- Holds cables on top of a jointed robot's fork, between a joint that yaws ±65° and one that pitches ±113°. The loops on both sides flex, and neither may pull the other's slack through.
- Fork: flat top 34 mm wide, two M2.5 threads 18 mm apart across it.
- Cables: a sleeved trunk of 5 mm on the middle line, and a sleeved lead of 4 mm right beside it, on the left in some links and on the right in others.
- A battery housing sweeps over the fork: nothing, screw heads included, may stand higher than 8 mm.
- Fitted last, over cables already laid.
- 16 a year, for dry, dusty use.

The bridge must drop over laid cables, so it is a small block with its channels open underneath, printed in nylon powder because 16 a year justify no tool.

To hold without cutting, each channel leaves the cable nine tenths of its diameter: 4.5 mm high for the trunk, 3.6 mm for the lead. A lead channel on both sides of the trunk lets one part serve every link. The corners of the trunk's channel are rounded at 2 mm. The mouths of both channels are rounded at 1 mm at both ends, because the flexing loops bend up against the roof just there, and would chafe through their sleeves on square edges. This leaves 5 mm of the 7 mm length at full grip.

The block is 25 × 7 mm with round ends and 7 mm high, which leaves 2.5 mm of roof over the trunk, and 1.5 mm at the rounded mouths. Button heads on top would pass the 8 mm limit, so they sit in 5.2 mm counterbores on seats 5 mm up, and end 0.6 mm below the top.

The part in CadQuery (millimetres):

```python
"""Cable bridge."""

import cadquery as cq

M25_CLEAR = 2.7
BRIDGE_PITCH, BRIDGE_L, BRIDGE_H = 18, 7, 7
BRIDGE_SEAT, BRIDGE_SINK_D = 5, 5.2  # its screws are sunk, so that the tail's battery lid passes over them
BRIDGE_MOUTH_R = 1  # the cables flex against the channels' mouths
TRUNK, SLEEVED, CLAMPED = 5, 4, 0.9  # the trunk, the pitch servo's lead, and the share of a cable's diameter that a clamp leaves

screws = [(0, -BRIDGE_PITCH / 2), (0, BRIDGE_PITCH / 2)]

trunk = (
    cq.Workplane("XY", origin=(0, 0, -TRUNK))
    .box(2 * BRIDGE_L, TRUNK, TRUNK + CLAMPED * TRUNK, centered=(True, True, False))
    .edges("|X")
    .fillet(2)
)
leads = cq.Workplane("XY").box(
    2 * BRIDGE_L, TRUNK + 2 * (SLEEVED + 0.3), CLAMPED * SLEEVED, centered=(True, True, False)
)

bridge = (
    cq.Workplane("XY")
    .slot2D(BRIDGE_PITCH + BRIDGE_L, BRIDGE_L, 90)
    .extrude(BRIDGE_H)
    .cut(trunk)
    .cut(leads)
)

mouths = cq.selectors.BoxSelector(
    (-BRIDGE_L, -BRIDGE_PITCH / 2 + 1, 1), (BRIDGE_L, BRIDGE_PITCH / 2 - 1, BRIDGE_H - 1)
)
bridge = bridge.faces("|X").edges(mouths).fillet(BRIDGE_MOUTH_R)

result = (
    bridge.faces(">Z")
    .workplane(origin=(0, 0, 0))
    .pushPoints(screws)
    .cboreHole(M25_CLEAR, BRIDGE_SINK_D, BRIDGE_H - BRIDGE_SEAT)
)
```
